Each long side of a robot's electronics bay needs a door that shows the boards' lights when shut and swings down for access. The opening is 480 mm long and 74 high, from the deck below to a lid above. The datum is the middle of its lower edge, which is also the hinges' pin line. Two bought steel hinges are fixed outside by M3 screws, 9.5 mm above the pin, at 68 and 122 mm to each side. Two rails end flush with the door's inner face; their M5 threads, at 230 mm to each side and 64 mm up, hold it shut. The door must open by hand through 177°, after the screws are out. Dust, splashes and vibration act on it. Two are needed a year.

Seeing the lights calls for a clear sheet, and a flat one suits both sides of the robot. I take 3 mm acrylic, laser-cut with all holes in one pass. The door then weighs about 479 x 72.5 x 3 mm x 1.19 g/cm³ = 124 g, which two small hinges carry easily.

- It leaves 0.5 mm at each end and under the lid, and 1 mm above the deck, so it swings free and still keeps out most dust.
- A notch in the upper edge, 22 mm wide and 8.5 deep, lets a finger pull the door open. A handle would stick out and catch leaves.
- The two closing screws go into the rails' ends through 5.5 mm holes, so no separate latch is needed and the door can't rattle open.
- Four 3.4 mm holes take the hinges, with nuts behind, because a thread in acrylic would crack.

Left open, the notch would let splashes in: with the gap under the lid it is a hole of 22 x 9 mm into the electronics bay. That is too high a price for a simple grip, so I cover it from inside with a flap of EPDM rubber, 32 x 14 x 1 mm, flush with the door's upper edge. The flap laps 5 mm over the acrylic at each side of the notch and 5.5 mm below it. Double-sided tape holds it only below the notch, so that a finger still pushes it in.

The model, in build123d:

```python
"""Upper door, drawn flat: x runs along the opening from its middle, y is the height above the ground. The brief's datum lies at y = 308."""

from functools import cache
from build123d import *

CLEAR = {3: 3.4, 4: 4.5, 5: 5.5, 6: 6.6, 8: 9.0}
X, Y, Z = Vector(1, 0, 0), Vector(0, 1, 0), Vector(0, 0, 1)
SIDES = (-1, 1)
PROFILE = 20
DECK_Z = 385
SHEET_T = 3
PANE_T = 3
TIER_Y = 240
RAIL_TOP = DECK_Z - SHEET_T
RAIL_Y = TIER_Y - PROFILE / 2
RAIL_Z = RAIL_TOP - PROFILE / 2
HINGE_SCREW = (9.5, 27)
UPPER_HINGE_Y = 95
UPPER_HINGE_Z = 308
FINGER_NOTCH = (22, 9)  # a rubber flap, taped on below it, covers it from inside


def frame(at, z_dir=Z, x_dir=None):
    """A place whose z axis points along z_dir."""
    z_dir = Vector(z_dir)
    return Plane(origin=Vector(at), x_dir=x_dir or (Y if abs(z_dir.X) > 0.5 else X), z_dir=z_dir).location


def boss(d, length, points=((0, 0, 0),), way=Z, mode=Mode.ADD):
    """A cylinder from each point along way."""
    with Locations(*[frame(p, way) for p in points]):
        Cylinder(d / 2, length, align=(Align.CENTER, Align.CENTER, Align.MIN), mode=mode)


def drilled(d, depth, points=((0, 0, 0),), way=Z):
    boss(d, depth, points, way, Mode.SUBTRACT)


def outline(points):
    """A face through (x, y) or (x, y, corner radius)."""
    corners = [p[:2] for p in points]
    if sum(a[0] * b[1] - b[0] * a[1] for a, b in zip(corners, corners[1:] + corners[:1])) < 0:
        corners.reverse()
    with BuildSketch() as sketch:
        Polygon(*corners, align=None)
        for x, y, radius in (p for p in points if len(p) == 3):
            fillet(sketch.vertices().sort_by_distance((x, y, 0))[0], radius)
    return sketch.sketch


def prism(points, start, end, along="z", mode=Mode.ADD):
    """An outline in (x, y), (y, z) or (x, z), extruded along the third axis."""
    plane, way = {"z": (Plane.XY.offset(start), Z), "x": (Plane.YZ.offset(start), X), "y": (Plane.XZ.offset(-start), Y)}[along]
    extrude(plane * outline(points), amount=end - start, dir=way, mode=mode)


def oblong(xs, ys, radius=0):
    return [(x, y, radius) if radius else (x, y) for x, y in ((xs[0], ys[0]), (xs[1], ys[0]), (xs[1], ys[1]), (xs[0], ys[1]))]


def hinge_screws(spacing, z, leaf):
    """(x, y) of the screws in the upper (1) or lower (-1) leaves of a door's two hinges, whose pins lie at height z."""
    return [(i * spacing + j * HINGE_SCREW[1], z + leaf * HINGE_SCREW[0]) for i in SIDES for j in SIDES]


@cache
def make_upper_door():
    with BuildPart() as door:
        prism(oblong((0.5 - TIER_Y, TIER_Y - 0.5), (UPPER_HINGE_Z + 1, RAIL_TOP - 0.5), 2), 0, PANE_T)
        prism(oblong((-FINGER_NOTCH[0] / 2, FINGER_NOTCH[0] / 2), (RAIL_TOP - FINGER_NOTCH[1], DECK_Z + 5), 4), 0, PANE_T, mode=Mode.SUBTRACT)
        drilled(CLEAR[3], PANE_T, hinge_screws(UPPER_HINGE_Y, UPPER_HINGE_Z, 1))
        drilled(CLEAR[5], PANE_T, [(s * RAIL_Y, RAIL_Z) for s in SIDES])
    return door.part


result = make_upper_door()
```
